Where two coils pass through a transformer's core, this part insulates them from the earthed steel and from each other: 3 mm from either coil to the core and 6 mm between the coils, over surfaces and through air. From the coils' centre, with x along their axis, the coil former's end flanges have outer faces at x = ±13.55 mm and edges at y = 18.35 mm, rounded 0.25 mm; the wire, between 1 mm flanges, reaches y = 18.15 mm, and a groove 1 mm wide and 7.7 mm deep lies between the coils at x = 0. The core, 16 mm thick in z, has faces at y = 19.05 mm and x = ±14.29 mm, ledges on the flanges reach y = 16.6 mm, a terminal rail stands on them from z = 13.4 mm outward on one side, the coils reach 122 °C, and 400,000 are needed a year.

Only 0.7 mm lies between flange and core, so the wall is 0.6 mm thick, moulded in flame-retardant nylon. Its ageing at 122 °C has to be tested.

A flat sheet would not do. From the wire over a flange to the core's end face is under 2 mm, and from coil to coil under 4 mm. Lips therefore reach 1.6 mm down the end flanges and lengthen the first path to 3.2 mm. A central barrier, 0.6 mm thick, reaches 3 mm into the groove and takes the second well past 6 mm.

The lips stand 27.1 mm apart inside, the flanges' own distance, so they hold the part until the core closes round it. The wall is 29 mm long and passes the core by 6.5 mm on each side. The lips stop at ±13.2 mm, clear of the rail. Both ends are alike, so it goes on either way round. Two plain mould halves make it.

The model, in build123d:

```python
"""Coil shroud. A wall between the coils and an outer leg: lips grip the end flanges, a barrier enters the groove

Z = 0 lies on the flanges' edges, at the brief's y = 18.35. Z points along the brief's y, to the core, and Y lies
along the brief's z.
"""

from build123d import *

BOBBIN_L = 27.1
SHROUD_T, SHROUD_L, SHROUD_R = 0.6, 29, 0.25
LIP_L, LIP_H, BARRIER_H = 26.4, 1.6, 3                        # over the end flanges, and into the groove
SHROUD_W = BOBBIN_L + 2 * SHROUD_T

with BuildPart() as shroud:
    with BuildSketch(Plane.XZ) as section:
        Rectangle(SHROUD_W, SHROUD_T, align=(Align.CENTER, Align.MIN))
        Rectangle(SHROUD_T, BARRIER_H, align=(Align.CENTER, Align.MAX))
        with GridLocations(SHROUD_W - SHROUD_T, 0, 2, 1):
            Rectangle(SHROUD_T, LIP_H, align=(Align.CENTER, Align.MAX))
        *tips, roots, shoulders = section.vertices().group_by(Axis.Y)
        fillet([*tips[0], *tips[1], *roots], SHROUD_R)
        fillet(shoulders, SHROUD_R + SHROUD_T)
    extrude(amount=SHROUD_L / 2, both=True)
    # The lips end short of the terminal rails, at both ends, so that it fits either way round
    with GridLocations(SHROUD_W, SHROUD_L, 2, 2):
        Box(2 * (SHROUD_T + SHROUD_R), SHROUD_L - LIP_L, 2 * BARRIER_H, mode=Mode.SUBTRACT)

result = shroud.part
```
